When our toy robot is knocked on its face, its spinning chest should grip the table and push it along. You're designing the ring round the chest that does this. Heights are from the table on which the robot stands, radii from the spin axis.

Two chest halves close round the ring from front and rear. They leave an opening from about 77.4 to 89.9 mm, in a body of up to 23.4 mm radius. Plates at both sides give you a radius of 26.6 mm from 80 to 88 mm. Outside, these plates reach about 30 mm from the axis, and the breast plates above the opening about 29 mm. Above the opening, a channel inside the shell reaches out to radius 20.8 mm, up to 92.3 mm. At left and right it has a slot 3.2 mm wide, out to 22.7 mm and up to 91.5 mm. The chest also carries the arms: at their pivots, 98.6 mm up, they reach about 53 mm to each side of the axis.

Before the halves close, the ring must pass over a neck 33 mm across. The robot weighs about 185 g and spins at 900 rpm. Yearly need: 100,000.

Grip and falls call for a soft material, and TPE can be moulded on the same machines as the hard parts. The ring is widest near mid-height, so a mould parted there releases it both ways.

The band runs from 77.7 to 89.7 mm. Thirty treads, 3 mm wide, stand 1 mm above it and reach a radius of 26.2 mm. That is 2.8 mm outside the body, so at the chest's front the ring meets the table first, and 0.4 mm inside the room that the side plates leave.

A soft ring would creep out of its opening, so the top edge turns inward and up into a collar. The collar is 1.6 mm thick, has a 20.6 mm outer radius and stands 2 mm high in the shell's channel, where the closed halves trap it. Two 3 mm lugs fill the slots and make the ring turn with the chest. The smallest opening is 38 mm, which passes the neck easily.

The ring doesn't drive a fallen robot along as asked. The arms turn with the chest and reach 53 mm from the axis, so one strikes the table within 30° of the chest facing it (53 × sin 30° = 26.5 mm, against the ring's 26.2 mm). From one arm to the other the ring rolls 27 mm at most, and then a hard arm takes the load. No ring that fits this opening cures that. Folding the arms away wouldn't be enough either, as the side plates (30 mm) and the breast plates (29 mm) would still lift the ring off the table in each turn. Nor can the arms move inside the ring's radius, which leaves them only 2.8 mm outside the body.

So no cure lies within this brief, and the lead engineer must choose before the mould is cut. Either the arms stay on the spinning chest and the toy gives up driving on its face. This ring then serves only as a soft bumper, which rolls 27 mm at most. Or the drive stays, and the arms come off the spinning chest, to where they can't lift the ring off the table. The chest's shoulders and plates must then be redrawn to stay inside the ring's radius all the way round, and the ring drawn anew to suit. The model below is the ring for the present chest.

The part in CadQuery (millimetres):

```python
"""Chest tyre. A ring with 30 treads; its collar and two lugs lie inside the chest."""

import cadquery as cq

TYRE_R, TYRE_ROOT_R, TYRE_BORE_R, TYRE_Z0, TYRE_Z1, TREADS, TREAD_W = 26.2, 25.2, 22.0, 77.7, 89.7, 30, 3.0
TYRE_COLLAR_R, TYRE_COLLAR_H, TYRE_LUG_W, TYRE_LUG_H = 20.6, 2.0, 3.0, 1.6

middle, collar_top = (TYRE_Z0 + TYRE_Z1) / 2, TYRE_Z1 + TYRE_COLLAR_H

ring = (
    cq.Workplane("XZ")
    .polyline([
        (TYRE_BORE_R, TYRE_Z0), (23.4, TYRE_Z0), (TYRE_ROOT_R - 0.05, 80.8), (TYRE_ROOT_R, middle),
        (TYRE_ROOT_R - 0.05, 85.8), (23.8, TYRE_Z1), (TYRE_COLLAR_R, TYRE_Z1), (TYRE_COLLAR_R, collar_top),
        (TYRE_COLLAR_R - 1.6, collar_top), (TYRE_COLLAR_R - 1.6, TYRE_Z1 - 1.8), (TYRE_BORE_R - 0.3, TYRE_Z1 - 1.8),
    ])
    .close()
    .revolve(360, (0, 0, 0), (0, 1, 0))
)

tread_plan = (
    cq.Workplane("XY", origin=(0, 0, TYRE_Z0))
    .polyline([
        (22, -TREAD_W / 2 - 0.7), (TYRE_R + 0.1, -TREAD_W / 2),
        (TYRE_R + 0.1, TREAD_W / 2), (22, TREAD_W / 2 + 0.7),
    ])
    .close()
    .extrude(TYRE_Z1 - TYRE_Z0)
)
tread = (
    cq.Workplane("XZ")
    .polyline([
        (22.6, TYRE_Z0 + 0.2), (23.4, TYRE_Z0 + 0.2), (TYRE_R - 0.1, 80.2), (TYRE_R, middle),
        (TYRE_R - 0.1, 87.6), (23.7, TYRE_Z1 - 0.2), (22.6, TYRE_Z1 - 0.2),
    ])
    .close()
    .extrude(TREAD_W, both=True)
    .intersect(tread_plan)
)
treads = cq.Workplane("XY").polarArray(0, 0, 360, TREADS).eachpoint(lambda loc: tread.val().moved(loc))

notches = (
    cq.Workplane("XY", origin=(0, 0, TYRE_Z0))
    .polarArray(TYRE_BORE_R + 2.4, 180 / TREADS, 360, TREADS)
    .rect(3, 1)
    .extrude(1.2)
)
lugs = (
    cq.Workplane("XY", origin=(0, 0, TYRE_Z1))
    .polarArray(TYRE_COLLAR_R + 0.6, 0, 360, 2)
    .rect(2.4, TYRE_LUG_W)
    .extrude(TYRE_LUG_H)
)

result = ring.union(treads).cut(notches).union(lugs)
```
